A petrol engine stands above the avionics of a farm drone. This part keeps its oil, and the rain, out of them. Positions are (x, y) in mm from the frame's centre.

It lies on four posts, 18 mm across, at (±72, ±100). The M6 studs of 30 mm rubber mounts pass through it into the posts and clamp it. Two plastic covers lie 2 mm below. Together they leave an opening from x = -146 to 87 and y = -130 to 130. They meet in a 1 mm seam at x = 0, on a flat that reaches y = ±220. A 3 mm sponge seal, bonded under this part, must close both the opening's edge and the seam.

The covers must slide out along x while the engine stays. The engine's leads pass at (-125, 108), in a grommet for a 30 mm hole. We build 120 a year.

The covers have to come off under a standing engine, so the roof stays flat, with no rim turned down to catch them. That makes it one laser-cut sheet. It carries the clamping at the posts and the push of the seal. 1 mm of 5052-H32, anodised against spray and oil, is enough for the clamping and for a soft lip, but too limber to squeeze a sponge.

The sheet laps the covers' opening by 8 mm on every side, which makes it 249 x 276 mm with 20 mm corners. The 2 mm gap would squeeze the 3 mm seal by a third if the sheet held still, but it doesn't. Even soft closed-cell sponge pushes back with some 0.02 N/mm², which is 0.4 N/mm on a tongue 20 mm wide. That would bend the tongue's free 80 mm up by 0.4 x 80⁴ / (8 x 70,000 x 1.67) = 18 mm, so it would lift the whole 1 mm and leave the seal slack. A 3 mm sheet would weigh 0.38 kg more and still bend by 0.7 mm. So the seal's designer is asked for a soft rubber lip in place of the sponge, 6 mm high and 0.8 mm thick, round the lap, on both sides of the seam and across each tongue's end. It pushes with only about 0.01 N/mm and lifts a tongue by some 1.2 mm. That opens the gap to 3.2 mm, which the lip still spans. It stands at the sheet's edge and leans inward, the way the covers slide in, and even folded flat it stays within the 8 mm lap. The brief names a sponge, so the lead engineer has to agree to the lip.

Two tongues, 20 mm wide, run out along the seam to y = ±218. They end just inside the covers' flat, so the seal never meets the rounded edge. Beyond them the 1 mm seam would lie open to rain, over that edge and down the covers' sides. The covers' designer is asked to close it there with a 1 mm plastic strip, 20 mm wide, bonded inside one cover and reaching 10 mm under the other. On each side it starts under the tongue, at y = ±200, and runs down to the covers' foot. The covers still slide apart along x. The stud holes are 6.6 mm, and the grommet gets its 30 mm hole.

The part in FreeCAD (millimetres):

```python
"""Roof. Stays on the engine posts and keeps oil and rain off the avionics"""

import FreeCAD as App
import Part
from FreeCAD import Vector

BODY_Y = 243
COVER_WAY = (-125, 108)
WAY_D = 30
ROOF_X = (-154, 95)
ROOF_Y = 138
ROOF_LAP = 8
ROOF_T = 1
POSTS = [(x, y) for x in (-72, 72) for y in (-100, 100)]
CLEAR = {2.5: 2.9, 3: 3.4, 4: 4.5, 5: 5.5, 6: 6.6, 8: 9}


def rounded_rectangle(xs, ys, r):
    plate = Part.makeBox(xs[1] - xs[0], ys[1] - ys[0], ROOF_T, Vector(xs[0], ys[0], 0))
    corners = [e for e in plate.Edges if e.BoundBox.ZLength > ROOF_T / 2]
    return plate.makeFillet(r, corners)


def punched(plate, *groups):
    """A plate less round holes, given as (diameter, places)."""
    holes = [
        Part.makeCylinder(d / 2, ROOF_T + 2, Vector(x, y, -1))
        for d, places in groups
        for x, y in places
    ]
    return plate.cut(holes)


def roof_outline():
    plate = rounded_rectangle(ROOF_X, (-ROOF_Y, ROOF_Y), 20)
    half_x, half_y = ROOF_LAP + 2, BODY_Y - 25
    strip = rounded_rectangle((-half_x, half_x), (-half_y, half_y), 6)  # over the covers' seam
    return plate.fuse(strip).removeSplitter()


result = punched(roof_outline(), (CLEAR[6], POSTS), (WAY_D, [COVER_WAY]))
Part.show(result)
```
